In the base of a wheeled serving robot, a 2 mm steel deck has to stand parallel above a 4 mm steel bottom plate, with 156 mm between their facing surfaces. Eight posts hold it, at 6.6 mm holes that lie in line in both sheets; over four of them the 3 mm foot of the tray frame also lies on the deck. The plate is fitted first and the deck later, from above. The loaded frame weighs about 43 kg, and a push at its head adds or takes away some 215 N at a post, so the worst post sees 320 N of compression or 110 N of pull. The space is indoors, behind a shell, but open to the floor round the wheels. We need 24,000 a year.

The deck goes on after the plate, so each end needs its own screw; one long through-bolt would leave the post loose until the deck was on. I turn the post from 16 mm 6061-T6 bar, faced to 156 mm, because the two faces set the deck's height and squareness.

Each end is tapped M6, 18 mm deep. The clamped stacks are 4, 2 and 5 mm thick, so a single 16 mm screw enters 12, 14 or 11 mm and never reaches the end of the thread.

Strength doesn't decide the diameter: 320 N on the 173 mm² left round the hole is 1.9 MPa. 16 mm leaves 5 mm of metal round the thread and a broad face under thin sheet. Both rims have a 0.5 mm chamfer.

The model, in CadQuery:

```python
"""Deck post."""

import math
import cadquery as cq

PITCH = {3: 0.5, 4: 0.7, 5: 0.8, 6: 1}
PLATE_Z = 32
PLATE_T = 4
PLATE_TOP = PLATE_Z + PLATE_T
DECK_Z = 192
POST_D = 16
POST_THREAD = 18
LEAD_IN, TAP_ROOM = 0.5, 3


def tan(degrees):
    return math.tan(math.radians(degrees))


def turned(profile):
    """A half section (radius, z) revolved about z."""
    return cq.Workplane("XZ").polyline(profile).close().revolve(360, (0, 0), (0, 1))


def tapped(d, thread, depth):
    """A blind tapped hole that opens at z = 0, with the drill's point."""
    core = (d - PITCH[d]) / 2
    return turned([(0, 0), (0, -depth - core * tan(20)), (core, -depth), (core, -thread), (d / 2, -thread), (d / 2, 0)])


DECK_POST_L = DECK_Z - PLATE_TOP
length = DECK_POST_L

hole = tapped(6, POST_THREAD, POST_THREAD + TAP_ROOM)

result = (
    cq.Workplane("XY")
    .circle(POST_D / 2)
    .extrude(length)
    .edges("%CIRCLE")
    .chamfer(LEAD_IN)
    .cut(hole.translate((0, 0, length)))
    .cut(hole.mirror("XY"))
)
```
